A sheet cover hides the guides of a gantry beam, and the carriage behind it must carry a tool column in front. Two of these parts make the link, one past each edge of the cover; the upper one has a slit 18 mm high. From the middle of the saddle's front face, the column's rear face lies 25 mm ahead. The saddle has M6 threads at 20 and 60 mm to each side, and the column has pockets for screw heads there. The column's own M6 screws arrive from the front at 76, and both neighbours have 5.05 mm dowel holes at 88. The column must come off while the link stays on the saddle. Allow 1 kN fore and aft and 450 N sideways on each. 24 are made a year.

The slit decides the height. At 12 mm the bar passes with 3 mm above and below, and a 6.6 hole still has 2.7 of metal on each side. The depth is the 25 between saddle and column, and both of those faces are milled, since they set how square the column stands.

Two sets of screws let the column go by itself. Four pass through the bar into the saddle. The column pulls at 76, outside them all, with 500 N a side, so the bar levers on the inner pair and the outer two take about 500 x 56 / 40 = 700 N each. A tightened M6 of class 8.8 clamps with some 9 kN, so the joint stays shut. Two threads at 76, tapped right through, take the column's screws. The dowel holes at 88 are reamed to 4.97 and go through, so one long pin in each is pressed into the bar and locates both neighbours.

At 190 long the bar keeps 7 mm beyond the dowel's centre. 6061 plate mills quickly and adds little to the moving mass. The four corners are rounded to 1.

The model, in FreeCAD:

```python
"""Carriage bar. The origin is the middle of its rear face, which lies on the saddle's front face: 62 above the middle of that face for the upper bar, 78 below it for the lower. The front is toward -Y."""

import FreeCAD as App
import Part
from FreeCAD import Vector

FRONT = Vector(0, -1, 0)
SIDES = (1, -1)
CLEARANCE = {3: 3.4, 4: 4.5, 5: 5.5, 6: 6.6, 8: 9}
DOWEL_SEAT = 4.97


def spaced(count, pitch):
    return [(k - (count - 1) / 2) * pitch for k in range(count)]


def both(size):
    return [side * size for side in SIDES]


BAR_L, BAR_D, BAR_H = 190, 25, 12  # the bars reach through the slits of the cover
SCREW_SIZE = 6
BAR_SCREWS = spaced(4, 40)  # their heads stand in pockets of the column
COLUMN_SCREWS = both(76)  # beside the slide: the Z unit comes off whole, and frees the beam's cover
BAR_DOWELS = both(88)


def rod(d, points, way, length):
    return [Part.makeCylinder(d / 2, length, point, way) for point in points]


def make_carriage_bar():
    bar = Part.makeBox(BAR_L, BAR_D, BAR_H, Vector(-BAR_L / 2, -BAR_D, -BAR_H / 2))
    corners = [e for e in bar.Edges if abs(e.BoundBox.YLength - BAR_D) < 0.01]
    bar = bar.makeFillet(1, corners)

    holes = []
    for d, xs in (
        (CLEARANCE[SCREW_SIZE], BAR_SCREWS),
        (SCREW_SIZE, COLUMN_SCREWS),  # tapped through
        (DOWEL_SEAT, BAR_DOWELS),
    ):
        holes += rod(d, [Vector(x, 0, 0) for x in xs], FRONT, BAR_D)
    return bar.cut(holes)


result = make_carriage_bar()
Part.show(result)
```
